A driven tool holder is squared up in its lathe turret by turning it slightly about its shank. This block lets the setter do that against a peg on the turret.
- The peg stands parallel to the shank, 40 mm from its axis, and needs an 11 mm hole.
- The block mounts on the holder's flat side face, 32 mm from the shank's axis. That face runs from the turret's seat to 25 mm below it.
- Some turrets have the peg on the left, others on the right. One block must serve both.
- The setter must be able to push either way and lock the setting.
- Sideways load at the peg: about 2,050 N, from 82 Nm of cut and drive.
- Room: below the seat, and out to 50 mm from the shank's axis.
- It lives in emulsion and chips. 300 are needed a year.

Two opposed M5 screws on one line push the peg from either end, and a locknut holds each. The block is 28 mm long, which gives each screw 8.5 mm of thread beside the 11 mm hole.

It is 16 mm deep, so the hole sits centrally with 2.5 mm of wall on both sides. Its top lies 1.5 mm below the seat and cannot touch the turret.

Two M4 screws, 18 mm apart, hold it. They run 6 mm below the alignment screws, so the bores don't meet. The peg's force acts 8 mm from the joint and tips the block with 2,050 N x 8 mm = 16 Nm. The far screw, 23 mm from the edge, takes about 700 N of that.

A 3 mm dowel helps their friction to take the sideways force. The block is the same about its middle, so it turns round to fit the other side. It is milled from bar.

The model, in OpenSCAD:

```openscad
// Alignment block, as it sits on the holder's left side.
// The z axis is the shank's, and the turret's seat lies at z = 86.

$fn = 96;

PRESS = 0.02;
CLEARANCE = 4.5;  // M4
WIDTH = 64;
BLOCK_X = -48;
BLOCK_L = 28;
BLOCK_BOTTOM = 69.5;
BLOCK_TOP = 84.5;
BLOCK_SCREWS = [[-9, 74], [9, 74]];  // y, z
BLOCK_CBORE = 7.4;
BLOCK_SINK = 4.5;
BLOCK_PIN_Z = 77.5;
BLOCK_PIN_D = 3;
PEG_X = -40;
PEG_D = 11;
ADJUST_Z = 80;

// Rotations that point a bore along an axis
ALONG_X = [0, 90, 0];
ALONG_Y = [-90, 0, 0];
ALONG_Z = [0, 0, 0];

eps = 0.01;

// Flat-bottomed holes, each open at its start.
module bore(places, along, d, depth) {
    for (p = places)
        translate(p)
            rotate(along)
                translate([0, 0, -eps])
                    cylinder(d = d, h = depth + eps);
}

module block() {
    screws = [for (s = BLOCK_SCREWS) [BLOCK_X, s[0], s[1]]];

    difference() {
        translate([BLOCK_X, -BLOCK_L / 2, BLOCK_BOTTOM])
            cube([-BLOCK_X - WIDTH / 2, BLOCK_L, BLOCK_TOP - BLOCK_BOTTOM]);

        bore([[PEG_X, 0, BLOCK_BOTTOM]], ALONG_Z, PEG_D, BLOCK_L);
        bore([[PEG_X, -BLOCK_L / 2, ADJUST_Z]], ALONG_Y, 5, BLOCK_L + eps);
        bore(screws, ALONG_X, CLEARANCE, BLOCK_L);
        bore(screws, ALONG_X, BLOCK_CBORE, BLOCK_SINK);
        bore([[PEG_X, 0, BLOCK_PIN_Z]], ALONG_X, BLOCK_PIN_D - PRESS, BLOCK_L);
    }
}

block();
```
